Below a laser welding head, a tube leads beam and shielding gas to the copper nozzle.

Measured down from the head's seat:

- The head has an M16 x 1 thread, 12 mm deep.
- The beam's focus lies at 148 mm.
- The nozzle is 24 mm long below its shoulder, with an M12 x 1 stem 8 mm long. Its tip should stay 10 mm off the focus.
- A wire holder clamps round the tube near its lower end. It is bored for 20 mm, and must slide and turn for adjustment.
- Argon at 0.5 bar flows inside.
- Heat and spatter from the weld. The tip may be knocked sideways with 100 N.
- 240 a year.

The length follows from the focus: 148 - 24 - 10 = 114 mm between the two shoulders. Everything else is round, so I turn the tube from 6061-T6 bar.

The outside is a plain 20 mm along the whole length, so the wire holder can be set anywhere on it. The bore is 11 mm. The upper end has the M16 x 1 thread behind a 2 mm undercut, so the shoulder seats squarely on the head. The lower end is threaded M12 x 1 for 12 mm, and the nozzle's stem doesn't bottom in it.

The undercut is the weakest section, 14.4 mm outside and 11 inside. A 100 N knock at the tip, 138 mm away, bends it with 13.8 N m. That gives 71 MPa, about a quarter of the alloy's yield.

CAD program (FreeCAD, mm):

```python
"""Nozzle tube."""

import FreeCAD as App
import Part
from FreeCAD import Vector


def spun(outline):
    """Revolves an outline of (diameter, height) about the z axis."""
    points = [Vector(d / 2, 0, z) for d, z in outline]
    face = Part.Face(Part.makePolygon(points + points[:1]))
    return face.revolve(Vector(0, 0, 0), Vector(0, 0, 1), 360)


BARREL_L = 114
BARREL_OUT = [(18, -BARREL_L), (20, 1 - BARREL_L), (20, 0), (14.4, 0), (14.4, 2), (16, 2), (16, 9.2), (14.4, 10)]
BARREL_IN = [(11, 10), (11, 12 - BARREL_L), (12, 12 - BARREL_L), (12, -BARREL_L)]

tube = spun(BARREL_OUT + BARREL_IN)

result = tube
Part.show(result)
```
